- Job: the joint at the waist of a serving robot. It closes the foot of the upper frame and bolts it to the mast.
- Datum: the plate's centre; x across, y fore and aft.
- Above: a 30 mm square steel tube, welded on at the centre.
- Below: the mast's 78 × 78 mm cap, with M6 nuts on a 56 × 56 mm square.
- Also below: a plastic waist band, hung by M4 screws at 76 (x) × 100 mm (y).
- A cable connector with a 20 mm barrel passes at x = 56, y = 0.
- Room: the torso's inside, an oval about 190 mm wide, reaching 82 mm forward and 75 mm back.
- Load: up to 90 N m fore and aft, from a full tray and a 100 N push at the top of the head.
- Dry indoor air; 200 a year.

The plate has to turn 90 N m from the central tube into four screws. Over their 56 mm pitch that is 1,610 N on a pair, 13 mm outside the tube's face, or 20.9 N m of bending. Each screw's pull spreads at 45° over those 13 mm, so 26 mm of width works at each screw and 52 mm at the pair. There 4 mm of S235 sees about 151 MPa, under its yield of 235 by a factor of about 1.5.

It is laser-cut from flat sheet, since every feature is a hole or an edge, and mild steel welds to the tube without trouble.

The outline is 156 × 120 mm, enough to carry the band's screws. Its corners are rounded to 36 mm; square ones would stand outside the torso's oval.

Holes are 6.6 mm for M6, 4.5 mm for M4 and 20.4 mm for the connector. A second connector hole lies at x = −56, so the plate has no wrong way round when it is welded. A 12 mm hole opens the tube at the centre.

The model, in CadQuery:

```python
"""Waist plate."""

import cadquery as cq

PLATE_T = 4
CAP_HOLES = 56
WAIST_PLATE, WAIST_PLATE_CORNER, BAND_HOLES, PLUG_X, PLUG_D = (156, 120), 36, (76, 100), 56, 20
CLEAR = {3: 3.4, 4: 4.5, 5: 5.5, 6: 6.6, 8: 9}


result = (
    cq.Workplane("XY")
    .box(*WAIST_PLATE, PLATE_T, centered=(True, True, False))
    .edges("|Z")
    .fillet(WAIST_PLATE_CORNER)
    .faces(">Z")
    .workplane(origin=(0, 0, 0))
    .rarray(CAP_HOLES, CAP_HOLES, 2, 2)
    .hole(CLEAR[6])
    .rarray(*BAND_HOLES, 2, 2)
    .hole(CLEAR[4])
    .pushPoints([(0, 0)])
    .hole(12)
    .pushPoints([(PLUG_X, 0), (-PLUG_X, 0)])
    .hole(PLUG_D + 0.4)
)
```
